- Job: the central plate of a racing quadcopter frame. Four arms are clamped beneath it; boards, camera cage and tail support stand on it.
- Datum: centre of the board pattern, x forward, y left, in mm.
- Arm screws, M3: (±37.6, ±22.5) and (±37, ±11.55). The front inner pair passes on into the cage. The other six end in press nuts with a 4.5 mm knurl, which need 4.2 mm holes.
- Boards: M3 on a 30.5 mm square.
- Tail support: M3 screws at (-60, ±11.6).
- The cage's fork closes over the nose at x = 44.45.
- A receiver and a video transmitter are tied down between the rear arm screws and the tail support.
- Load: 10 N up at each motor, 78 mm beyond the outer screw, plus crashes, vibration and wet grass.
- Light weight matters.
- 500 a year.

The plate has to join many screw patterns at little weight, so it is 2 mm carbon sheet, routed in one outline. It measures 107.6 x 58.8 mm.

Lobes of 6.8 mm radius surround the front outer screws and leave 4.7 mm of carbon beside each press-nut hole. Between front and rear arms the sides draw in to 40.6 mm, which still leaves 4.9 mm outside the board holes. Four windows on the centre line take out weight where no screw needs material.

The two front inner holes are 3.1 mm, close on the screws, because they locate arms and cage. Board and tail holes are 3.2 mm. The nose ends at x = 44.4, just 0.05 mm from the fork, so a frontal blow goes into the plate's edge.

Four slots of 4.2 x 1.8 mm take the cable ties. The tail is narrow: 1.4 mm remains beside its screw holes, the thinnest place on the plate.

The model, in CadQuery:

```python
"""Main plate."""

import math
import cadquery as cq


def polar(radius, angle, about=(0, 0)):
    return about[0] + radius * math.cos(math.radians(angle)), about[1] + radius * math.sin(math.radians(angle))


def both_sides(half):
    """A whole outline from its left half. A round on the centre line stands once."""
    return half + [(x, -y, r) for x, y, r in reversed(half) if y]


def left_and_right(x, y):
    return [(x, y), (x, -y)]


PLATE_T = 2
M3_CLEAR = 3.2
M3_CLOSE = 3.1  # for the two front inner screws, which locate arms and cage
PRESS_NUT_HOLE = 4.2  # takes the 4.5 knurl of an M3 press nut
CAMERA_WIDTH, CAMERA_PLAY = 28, 0.2  # full-size FPV camera, between the cheeks
SPACER_L = 18
CHEEK_Y = (CAMERA_WIDTH + CAMERA_PLAY) / 2
CAGE_T = CHEEK_Y - SPACER_L / 2
CAGE_Y = CHEEK_Y - CAGE_T / 2
INNER_BOLT, OUTER_BOLT = (37, CAGE_Y), (37.6, 22.5)  # at the nose the inner bolt enters the cage's foot
TAIL_X = -60
TAIL_Y = 11.6
STACK_PITCH = 30.5  # 30.5 x 30.5 M3 flight controller pattern
STACK_HOLES = [(x * STACK_PITCH / 2, y * STACK_PITCH / 2) for x in (1, -1) for y in (1, -1)]
CAGE_BOLTS = left_and_right(*INNER_BOLT)
NUT_BOLTS = left_and_right(*OUTER_BOLT) + left_and_right(-OUTER_BOLT[0], OUTER_BOLT[1]) + left_and_right(-INNER_BOLT[0], INNER_BOLT[1])
TAIL_HOLES = left_and_right(TAIL_X, TAIL_Y)
LOBE_R = 6.8
WAIST = [(*OUTER_BOLT, LOBE_R), (0, 92.3, -72), (-37.9, 22, 7.4)]
MAIN_OUTLINE = both_sides(WAIST + [(-47.3, 16.6, -2), (-62.2, 13.6, 1)])
MAIN_WINDOWS = [
    both_sides([(29.4, 6.2, 1.5), (23.3, 5.7, 2), (16.6, 0, 1)]),
    both_sides([(-20.4, 2.4, 2), (-21.1, 4.7, 1.2), (-30, 0, 1)]),
    both_sides([(-41.2, 0, 1), (-48.6, 5.3, 1)]),
    both_sides([(-53.9, 5.3, 1), (-58.6, 5.3, 1)]),
]
TIE_SLOT = (4.2, 1.8)
TIE_SLOTS = left_and_right(-47.6, 11.7) + left_and_right(-53.7, 11.7)


def profile(rounds):
    """The closed wire of an outline: its rounds, joined by their common tangents."""
    runs = []
    for (xa, ya, ra), (xb, yb, rb) in zip(rounds, rounds[1:] + rounds[:1]):
        lean = math.asin(round((ra - rb) / math.hypot(xb - xa, yb - ya), 9))
        outward = math.degrees(math.atan2(yb - ya, xb - xa) + lean) - 90
        runs.append((polar(ra, outward, (xa, ya)), polar(rb, outward, (xb, yb)), outward))
    wire = cq.Workplane("XY").moveTo(*runs[-1][1])
    for (x, y, radius), (_, _, before), (leave, end, after) in zip(rounds, runs[-1:] + runs, runs):
        # a negative radius is a hollow, run clockwise
        turn = (after - before) % 360 if radius > 0 else -((before - after) % 360)
        wire = wire.threePointArc(polar(radius, before + turn / 2, (x, y)), leave).lineTo(*end)
    return wire.close()


plate = profile(MAIN_OUTLINE).extrude(PLATE_T)
for window in MAIN_WINDOWS:
    plate = plate.cut(profile(window).extrude(PLATE_T))

result = (
    plate.faces(">Z")
    .workplane(origin=(0, 0, 0))
    .pushPoints(TIE_SLOTS)
    .slot2D(*TIE_SLOT)
    .cutThruAll()
    .pushPoints(NUT_BOLTS)
    .hole(PRESS_NUT_HOLE)
    .pushPoints(CAGE_BOLTS)
    .hole(M3_CLOSE)
    .pushPoints(STACK_HOLES + TAIL_HOLES)
    .hole(M3_CLEAR)
)
```
